- Grips five leads where they enter a servomotor below its swivelling connector. The swivel turns 286°, and its twist must not reach the plugs inside.
- Leads: four of 2 mm and one of 2.4 mm, with contacts already crimped on both ends.
- It sits in a cast hole, 18.8 mm wide at the mouth, 18 mm at 0.4 mm depth and slowly narrower below, to 17.2 mm at about 7.5 mm, where it opens into the motor.
- Above the mouth lies the connector's flat base, with an 18 mm opening.
- It works beside a warm winding and must not cut the insulation.
- 10,000 a year.

Finished leads can't be threaded through closed holes, because their contacts are wider than the wire. Each lead therefore has a lane that is open to the rim. It is pushed in sideways through a 1.2 mm throat, and the soft material springs back behind it.

Silicone stays soft in the heat and doesn't bite into insulation. The plug is moulded, 4 mm thick, with its lanes along the mould's opening direction.

The lanes are as wide as their leads and stand 5.8 mm from the middle, spread round the circle so that the leads don't rub on each other.

The rim is 18.6 mm at the top and tapers by 3° a side. Pushed into the narrowing hole, the plug is squeezed by about 0.3 mm all round, from 0.4 mm below the mouth down to its chamfer, which narrows the throats and grips the leads. The squeeze also draws the top edge in, to little more than the connector's 18 mm opening, so that edge is only a light stop. Friction keeps the plug from climbing out: a 3° taper turns only about 5% of the squeeze into upward push, far less than silicone's grip on the casting. Each lead has 5 mm to spare above the plug, so that the swivel's twist hardly pulls on it.

CAD program (CadQuery, mm):

```python
"""Lead clamp. A soft plug, caught between the connector's base and the wire way's taper. The finished leads go in through its throats, and it keeps the swivel's twist from the plugs"""

import math
import cadquery as cq

LEAD_IN = 0.5
WIRE_WAY = 18
POWER_LEAD = 2
DATA_CABLE = 2.4
LANE_R, LANE_THROAT, LANES = 5.8, 1.2, {"screen": 18, "W": 90, "U": 162, "V": 234, "PE": 306}  # where each lead passes the clamp
CLAMP_D, CLAMP_T = WIRE_WAY + 0.6, 4

bottom_r = CLAMP_D / 2 - CLAMP_T * math.tan(math.radians(3))
clamp = (
    cq.Workplane("XZ")
    .polyline([(0, 0), (CLAMP_D / 2, 0), (bottom_r, -CLAMP_T), (0, -CLAMP_T)])
    .close()
    .revolve(360, (0, 0), (0, 1))
    .faces("<Z")
    .edges()
    .chamfer(LEAD_IN)
)

for name, angle in LANES.items():
    lane = (
        cq.Workplane("XY")
        .circle((DATA_CABLE if name == "screen" else POWER_LEAD) / 2)
        .extrude(-CLAMP_T)
        .union(cq.Workplane("XY").center(LANE_R / 2, 0).rect(LANE_R, LANE_THROAT).extrude(-CLAMP_T))
        .translate((LANE_R, 0, 0))
        .rotate((0, 0, 0), (0, 0, 1), angle)
    )
    clamp = clamp.cut(lane)

result = clamp
```
